A motor drive's circuit board sits inside a robot joint, above a metal ring that leads its heat to the housing. This part fills the gap between them.

- Gap: 1.2 mm nominal, 1.1 to 1.35 mm from joint to joint, set by three stacks of hard shims, chosen for each joint, 6 mm across, at 50 mm radius and 60°, 190° and 300°. The shims must stay in control of the height.
- Metal ring: 93 mm inside, 108 mm outside, open from -52° to 52°.
- Stay between 44 and 56 mm radius; wires pierce the board further in.
- Keep clear of the leads' opening: x over 33 mm, y within ±33 mm.
- It must take up the unevenness of solder joints and insulate them from the metal.
- Needed: 40 a year.

Air in a 1.2 mm gap would insulate the board, and a hard spacer would touch only the tallest solder joints. A soft, heat-conducting silicone sheet flows round them and insulates electrically.

I take 1.5 mm sheet, which the board squeezes by a fifth to 1.2 mm, by 27% in the narrowest gap and by 10% in the widest. That presses it on both faces, while the shims still set the height. Sheet can come 10% thin, though, and at 1.35 mm it would only just touch in the widest gap. So I measure it, and keep sheet under 1.5 mm for stacks of up to 1.2 mm.

The pad follows the metal ring, 93 to 108 mm across, because only there can heat go on. That gives about 1,600 mm² of contact. It stays open over the same 104° as the ring and so clears the leads.

The ring is only 7.5 mm wide, hardly more than a shim. Round each shim the pad therefore widens to a 10 mm eye with a 6.2 mm hole, which also holds the shims in place while the board goes on.

It is cut flat by laser, without a die.

The part in CadQuery (millimetres):

```python
"""Large heat pad. Soft gap filler round the shims: it leads the bridges' heat from the board into the carrier, the motor can and the housing."""

import math
import cadquery as cq

BOARD_POSTS = (60, 190, 300)
HEAT_PAD = 1.5

r = 74.5
board_r = 56
body = 115
can_r = body / 2 + 2
post_r = min(can_r - 4, board_r - 6)


def polar(r, angle):
    return (r * math.cos(math.radians(angle)), r * math.sin(math.radians(angle)))


board_posts = [polar(post_r, a) for a in BOARD_POSTS]
opening = BOARD_POSTS[0] - 8

carrier_ring = (
    cq.Workplane("XY")
    .circle(post_r + 4)
    .circle(post_r - 3.5)
    .extrude(HEAT_PAD)
    .cut(
        cq.Workplane("XY")
        .polyline([(0, 0), polar(2 * r, -opening), polar(2 * r, opening)])
        .close()
        .extrude(HEAT_PAD)
    )
)

pad = (
    carrier_ring
    .union(cq.Workplane("XY").pushPoints(board_posts).circle(10 / 2).extrude(HEAT_PAD))
    .cut(cq.Workplane("XY").pushPoints(board_posts).circle(6.2 / 2).extrude(HEAT_PAD))
)

result = pad
```
